Two suspension arms of a patrol robot must always move in opposition, and this rocking part joins them. It turns 26° each way about a horizontal axis, on a bearing housing with a 40 mm barrel and a 56 mm flange, which has four M4 clearance holes on a 48 mm circle. At 76 mm to each side of the axis an upright link is held by an M5 screw, with 9 mm of its length left for this part. Each link pushes or pulls with up to 285 N. At the ends of the swing a fixed 16 mm pin, 46 mm out and 42.5 mm above the axis, must meet the part's upper edge. It works indoors under a cover, and ten are made a year.

I cut the bar by laser from 9.53 mm 6061-T6 plate, tap and tumble it, bore the 40 mm seat afterwards for a true fit, and anodise it. The plate takes the 9 mm of link screw in its own thread.

A round boss of 60 mm surrounds the seat and leaves 4 mm outside the M4 threads. From it two arms run out to rounded ends, 172 mm overall. The arms are 20 mm deep with parallel edges, because the stop pin touches 60 mm from the axis and needs a straight edge there. With that depth, contact comes at exactly 26°.

The arm is weakest where it leaves the boss, 40 mm from the link: 285 N × 40 mm = 11.4 N m, or 18 MPa on a 20 × 9.53 mm section. Hollows of 10 mm radius ease the arms into the boss.

The part in build123d (millimetres):

```python
"""Cross bar, drawn lying flat: it turns about z, and y points up in the robot."""

import math
from build123d import *

PLATE = 9.53
PIVOT_D = 40
PIVOT_FLANGE_D = 56
PIVOT_PCD = 48
LINK_X = 76
BAR_HALF_H = 10


def polar(radius, degrees):
    return radius * math.cos(math.radians(degrees)), radius * math.sin(math.radians(degrees))


def ring_of(diameter, count, start=0):
    return [polar(diameter / 2, start + 360 * k / count) for k in range(count)]


def wrapped(circles, grow=0.0):
    """The face that a taut band encloses when it runs anticlockwise round circles (x, y, radius); a negative radius is a hollow."""
    rounds = [(Vector(x, y), r + grow) for x, y, r in circles]
    normals = []
    for (a, ra), (b, rb) in zip(rounds, rounds[1:] + rounds[:1]):
        normals.append(math.atan2((b - a).Y, (b - a).X) - math.acos((ra - rb) / (b - a).length))
    edges = []
    for k, (centre, r) in enumerate(rounds):
        on = lambda angle, c=centre, radius=r: c + Vector(math.cos(angle), math.sin(angle)) * radius
        turn = (normals[k] - normals[k - 1]) % math.tau - (math.tau if r < 0 else 0)
        edges.append(Edge.make_three_point_arc(on(normals[k - 1]), on(normals[k - 1] + turn / 2), on(normals[k])))
        edges.append(Edge.make_line(on(normals[k]), on(normals[k], *rounds[(k + 1) % len(rounds)])))
    return Face(Wire(edges))


DOWN = (Align.CENTER, Align.CENTER, Align.MAX)


def holes(spots, diameter, depth, on=Location()):
    """Holes that go in along -z of the plane on."""
    with Locations(*[on * (spot if isinstance(spot, Location) else Pos(*spot)) for spot in spots]):
        Cylinder(diameter / 2, depth, align=DOWN, mode=Mode.SUBTRACT)


def top(z):
    return Pos(0, 0, z)


PIVOT_SCREWS = ring_of(PIVOT_PCD, 4, 45)
BOSS_R = PIVOT_FLANGE_D / 2 + 2


def pivot_seat(x, y):
    """The bore and the four threads that take a pivot housing in a plate."""
    holes([(x, y)], PIVOT_D, PLATE, top(PLATE))
    holes(PIVOT_SCREWS, 4, PLATE, Pos(x, y, PLATE))


h, x, boss = BAR_HALF_H, BOSS_R + 6, (0, 0, BOSS_R)
with BuildPart() as bar:
    extrude(wrapped([(-LINK_X, 0, h), (-x, -h - 10, -10), boss, (x, -h - 10, -10), (LINK_X, 0, h), (x, h + 10, -10), boss, (-x, h + 10, -10)]), PLATE)
    pivot_seat(0, 0)
    holes([(-LINK_X, 0), (LINK_X, 0)], 5, PLATE, top(PLATE))

result = bar.part
```
